A research submersible trims itself by sliding its 1.7 t battery box fore and aft on two rails. This part keeps one side of the box from jumping off its rail.

Datum: the rail's top face and the inner faces of the two posts that stand on it.
- The posts are 100 mm wide, and their facing sides are 1,310 mm apart. The part joins them.
- A plastic runner, 800 mm long, slides on the rail. Its top is 60 mm above the datum, and it covers the width from 2.5 mm inboard to 42.5 mm outboard of the posts' inner faces.
- The runner travels 235 mm and must never bind; leave 3 to 5 mm over it.
- Load: on the rebound after a snatch on the lift line, up to the box's own weight, so 8.3 kN upward on each side.
- Free height: up to 250 mm above the rail.
- Seawater to 200 bar.
- Four a year.

The job is a beam across a 1,310 mm bay, pushed up from below by a runner. A square tube sawn to length does it, with no tooling for four pieces a year. S355 welds straight to the posts.

The section is 60 × 60 × 5 mm. With 8.3 kN spread over the runner's 800 mm, the middle sees 4.15 kN × (655 − 200) mm = 1.9 kN m. Over a section modulus of 16,800 mm³ that is about 112 MPa, well under the 355 MPa yield. The 60 mm width also covers the runner's whole bearing width outboard of the posts' inner faces.

The welded ends close the tube, and trapped air would let the sea crush it. Two 13 mm holes therefore flood it: one in the bottom wall 40 mm from one end, and one in the top wall 40 mm from the other. Water enters and drains low while air leaves high.

The part in build123d (millimetres):

```python
"""Battery guide. z runs along the tube's axis from one post to the other, and y is up.

The axis lies 94 above the rail, which leaves 4 over the runner, and 30 outboard of the posts' inner faces.
"""

import math
from build123d import *

CUT = Mode.SUBTRACT


def sin(angle):
    return math.sin(math.radians(angle))


def cos(angle):
    return math.cos(math.radians(angle))


def rod(d, start, end):
    """A round body from one point to another."""
    run = Vector(end) - Vector(start)
    return Solid.make_cylinder(d / 2, run.length, Plane(origin=start, z_dir=run))


def bore(d, at, along, depth):
    """A plain hole from a point on a face."""
    return rod(d, at, Vector(at) + Vector(along).normalized() * depth)


FORE_X = 990
AFT_X = 2400
THIN_TUBE = dict(type="box", w=60, h=60, wall=5, r=10)
BAY = AFT_X - FORE_X - 100
DRAIN = 13


def wall_hole(section, d, z, x=0, face=1):
    """Through the top (1) or bottom (-1) wall of a tube."""
    return bore(d, (x, face * section["h"] / 2, z), (0, -face, 0), section["wall"])


def drain(section, z, face=-1):
    return wall_hole(section, DRAIN, z, face=face)


section = THIN_TUBE
length = BAY
mitres = (0, 0)
holes = [drain(THIN_TUBE, 40), drain(THIN_TUBE, BAY - 40, 1)]

with BuildPart() as piece:
    with BuildSketch(Plane.XY.offset(-300)):
        if "d" in section:
            Circle(section["d"] / 2)
            if "wall" in section:
                Circle(section["d"] / 2 - section["wall"], mode=CUT)
        elif "wall" in section:
            RectangleRounded(section["w"], section["h"], section["r"])
            RectangleRounded(section["w"] - 2 * section["wall"], section["h"] - 2 * section["wall"], section["r"] - section["wall"], mode=CUT)
        else:
            Rectangle(section["w"], section["h"])
    extrude(amount=length + 600)
    split(bisect_by=Plane((0, 0, 0), z_dir=(-sin(mitres[0]), 0, cos(mitres[0]))), keep=Keep.TOP)
    split(bisect_by=Plane((0, 0, length), z_dir=(-sin(mitres[1]), 0, cos(mitres[1]))), keep=Keep.BOTTOM)
    if holes:
        add(list(holes), mode=CUT)

result = piece.part
```
